Two pivots in each toggle clamp need a retainer, 60,000 a year in all. It passes through a hardened bush 10.6 mm long, with a 4.5 mm bore chamfered 0.3 mm at both ends, and keeps two outer plates with 7 mm holes, their outer faces also 10.6 mm apart, from sliding off. The bush takes all the load across the pivot, so only light side forces remain; handle straps sweep past 1.3 mm outside the plates, and the joint is never opened again.

Since the retainer carries no cross load, it can be soft enough to set cold. I use a cold-headed rivet of 304 stainless steel, which has no coating for the setting tool to crack.

The shank is 4.4 mm, an easy fit in the 4.5 mm bore. Each head is 8.4 mm wide and overlaps the 7 mm plate hole by 0.7 mm all round. That stays under two shank diameters, so the tail can be spun into a matching head.

Head height is 0.9 mm, which leaves 0.4 mm to the passing straps. The outer rim is rounded to 0.4 mm.

Under each head a 0.3 mm cone fills the bush's chamfer. Set, the rivet is 12.4 mm long overall. The hard bush limits how far the heads close, so the plates stay free to turn.

CAD program (CadQuery, mm):

```python
"""Short rivet."""

import cadquery as cq

T = 2.5
CHEEK_GAP = 5.6
HEAD_D, HEAD_H, HEAD_R = 8.4, 0.9, 0.4
LEAD_IN = 0.3
RIVET_D = 4.4
SHORT_GRIP = CHEEK_GAP + 2 * T
grip = SHORT_GRIP

pin = (
    cq.Workplane("XZ")
    .polyline([
        (0, -grip / 2 - HEAD_H),
        (HEAD_D / 2, -grip / 2 - HEAD_H),
        (HEAD_D / 2, -grip / 2),
        (RIVET_D / 2 + LEAD_IN, -grip / 2),
        (RIVET_D / 2, -grip / 2 + LEAD_IN),
        (RIVET_D / 2, grip / 2 - LEAD_IN),
        (RIVET_D / 2 + LEAD_IN, grip / 2),
        (HEAD_D / 2, grip / 2),
        (HEAD_D / 2, grip / 2 + HEAD_H),
        (0, grip / 2 + HEAD_H),
    ])
    .close()
    .revolve(360, (0, 0, 0), (0, 1, 0))
    .faces("<Z or >Z")
    .edges()
    .fillet(HEAD_R)
)

result = pin
```
